In a small centrifugal governor, the sleeve passes the lift of the spinning weights to a fork that does not turn. It slides 1.5 mm up a 1.96 mm spindle and spins with the weights at up to 1,800 rpm. Heights are from its foot at rest, where it sits on a 2.9 mm collar. Two 2 mm fork pins reach in from opposite sides at 3.3 mm height, their tips 2.2 mm from the axis, and the fork's inner faces are 3.7 mm from it. A crosshead 2.5 mm thick with a 4 mm bore is soldered on, its middle at 11.4 mm. Above, the end face of a barrel with a 3.4 mm bore stands at 16.1 mm and must stop the rise. Inside it, a spring of 3.1 mm outside and 2.6 mm inside diameter presses down on the sleeve at 17.8 mm with up to 0.9 N. 300 a year.

Everything here is concentric, so the sleeve is turned and reamed in one chucking from C360 brass, which also solders well. The bore is 2.05 mm, for free sliding on the spindle.

From the foot up, each step has one task:
- Two 6.6 mm flanges, 0.9 mm thick, form a 2.2 mm groove for the 2 mm pins. The pins overlap the flanges by 1.1 mm and clear the 3.6 mm neck by 0.4 mm.
- A 4.6 mm shoulder at 10.15 mm sets the crosshead's height. The seat above it is 3.9 mm, which leaves the solder gap.
- At 14.6 mm the seat ends in a step that meets the barrel after exactly 1.5 mm of travel.
- The last 3.2 mm of length is 3.2 mm in diameter. It enters the barrel's bore with 0.1 mm a side and carries the spring on its end.

The part in CadQuery (millimetres):

```python
"""Sleeve. Its groove takes the fork's pins; its shoulder stops against the barrel."""

import cadquery as cq

SOLDER_GAP = 0.1
SPINDLE_D = 2
SLEEVE_Z, SLEEVE_TOP, SLEEVE_TRAVEL, FORK_Z, FINGER_Z = 38.2, 56, 1.5, 41.5, 49.6
YOKE_CROWN = 54.3
CROSSHEAD_T = 2.5
CROSSHEAD_BORE = 4
SLEEVE_BORE = SPINDLE_D + 0.05


def revolved(*points):
    """A turned shape from its (radius, height) corners."""
    return cq.Workplane("XZ").polyline(points).close().revolve(360, (0, 0, 0), (0, 1, 0))


fork, neck = FORK_Z - SLEEVE_Z, 1.8
steps = [(neck, fork - 1.9), (3.3, fork - 1), (neck, fork + 1.2), (3.3, fork + 2.1), (2.3, FINGER_Z - CROSSHEAD_T / 2 - SLEEVE_Z),
         ((CROSSHEAD_BORE - SOLDER_GAP) / 2, YOKE_CROWN - SLEEVE_TRAVEL - SLEEVE_Z), (1.6, SLEEVE_TOP - SLEEVE_Z)]  # radius, and the height up to which it holds
heights = [0, *(z for _, z in steps)]

result = revolved((SLEEVE_BORE / 2, 0), *[(r, z) for (r, top), low in zip(steps, heights) for z in (low, top)], (SLEEVE_BORE / 2, heights[-1]))
```
